- Two identical gears in series slow down a small motor for a robot vacuum's side brush.
- Each stage must reduce 44:12 at a centre distance of 14 mm.
- Datum: the gear's lower thrust face, z up along its pin.
- Pin: fixed, 2 mm steel. Axial room from z = -0.1 to 6.7.
- The slower wheel beside it has 44 teeth of module 0.5, profile shift -0.3, and lies between z = 0 and 3.5 at the first gear.
- The faster pinion has 12 teeth, shift +0.3, and starts at about z = 4.
- Load: a blocked brush takes 0.25 N m at the slower wheel, 23 N on the teeth. Normal running is 0.06 N m.
- Speeds: 500 and 1,840 rpm; no oiling in use.
- 200,000 a year.

All three stages, from the motor's pinion to the slow wheel, share one ratio and one centre distance, so a single part serves twice and needs one mould. Acetal runs dry on a steel pin and, at light loads, against itself, and moulded teeth need no cutting.

The lower 4 mm are a pinion of 12 teeth, the upper 2.5 mm a wheel of 44. With module 0.5 they fit the distance: 0.5 × (12 + 44) / 2 = 14 mm. Twelve teeth at 20° would be undercut at the root; a profile shift of +0.3 avoids that. The wheel has -0.3, so the centre distance stays as it is.

The worst tooth is the pinion's against the slow wheel. With a form factor of about 0.3, 23 N over 3.5 mm gives 23 / (3.5 × 0.5 × 0.3) = 44 MPa when the brush is blocked and about 10 MPa in normal running. Acetal yields at about 65.

The bore is 2.1 mm for free running. The gate lies on the wheel's face, away from the teeth.

The part in build123d (millimetres):

```python
"""Brush gear."""

import math
from functools import cache
from build123d import *

DRAFT = 0.6
SIDES = (1, -1)  # left, right
BRUSH_MODULE = 0.5
BRUSH_TEETH = (12, 44)
BRUSH_STEP = 4
SHIFT = 0.3  # of all pinions; their wheels take it back


def discs(d, *centres, bore=0):
    with BuildSketch() as sketch:
        with Locations(*centres or [(0, 0)]):
            Circle(d / 2)
            if bore:
                Circle(bore / 2, mode=Mode.SUBTRACT)
    return sketch.sketch


def plane_at(along, at):
    """Sketch planes: (x, y) across Z, (y, z) across X, (x, z) across Y."""
    return {"Z": Plane.XY.offset(at), "X": Plane.YZ.offset(at), "Y": Plane.XZ.offset(-at)}[along]


def prism(shape, start, end, draft=DRAFT, along="Z"):
    """The sketch at its full size at start, drawn along an axis to end and narrowing by the draft."""
    way = Vector(*[float(along == axis) for axis in "XYZ"]) * math.copysign(1, end - start)
    with BuildPart() as body:
        extrude(plane_at(along, start) * shape, abs(end - start), dir=way)
    solids = body.solids()
    if draft:
        neutral = Plane(plane_at(along, start).origin, z_dir=way)
        solids = [s.draft([f for f in s.faces() if abs(f.normal_at().dot(way)) < 0.5], neutral, draft) for s in solids]
    return Part(Compound(solids).wrapped)


def pad(shape, start, end, draft=DRAFT, along="Z"):
    add(prism(shape, start, end, draft, along))


def pocket(shape, start, end, draft=DRAFT, along="Z"):
    add(prism(shape, start, end, draft, along), mode=Mode.SUBTRACT)


def hole(shape, start, end, along="Z"):
    """Pin holes, seats and openings in thin walls: no draft."""
    pocket(shape, start, end, 0, along)


def block(shape, start, end, along="Z"):
    pad(shape, start, end, 0, along)


def polar(r, degrees):
    return r * math.cos(math.radians(degrees)), r * math.sin(math.radians(degrees))


@cache
def gear(module, teeth, shift):
    """Involute teeth of 20 degrees with 0.15 module of backlash in a pair; a tooth points along +x."""
    pitch, pressure = module * teeth / 2, math.radians(20)
    base, tip, root = pitch * math.cos(pressure), pitch + module * (1 + shift), pitch - module * (1.25 - shift)
    involute = lambda a: math.tan(a) - a
    half = lambda r: math.degrees((math.pi / 2 + 2 * shift * math.tan(pressure) - 0.075) / teeth + involute(pressure) - involute(math.acos(min(base / r, 1))))
    low = max(base, root)
    with BuildLine() as tooth:
        for s in SIDES:
            ThreePointArc(*[polar(r, s * half(r)) for r in (low, (low + tip) / 2, tip)])
            if root < low:
                Line(polar(root, s * half(low)), polar(low, s * half(low)))
        Line(polar(tip, -half(tip)), polar(tip, half(tip)))
        Line(polar(root, half(low)), polar(root, 360 / teeth - half(low)))
    with BuildSketch() as sketch:
        add(Face(Wire([edge.rotate(Axis.Z, k * 360 / teeth) for k in range(teeth) for edge in tooth.edges()])))
    return sketch.sketch


def pinion(module, teeth):
    """Turned so that a gap faces the wheel at -x."""
    return Rot(Z=180 / teeth) * gear(module, teeth, SHIFT)


with BuildPart() as wheel:
    block(pinion(BRUSH_MODULE, BRUSH_TEETH[0]), 0, BRUSH_STEP)
    block(gear(BRUSH_MODULE, BRUSH_TEETH[1], -SHIFT), BRUSH_STEP, BRUSH_STEP + 2.5)
    hole(discs(2.1), 0, BRUSH_STEP + 2.5)

result = wheel.part
```
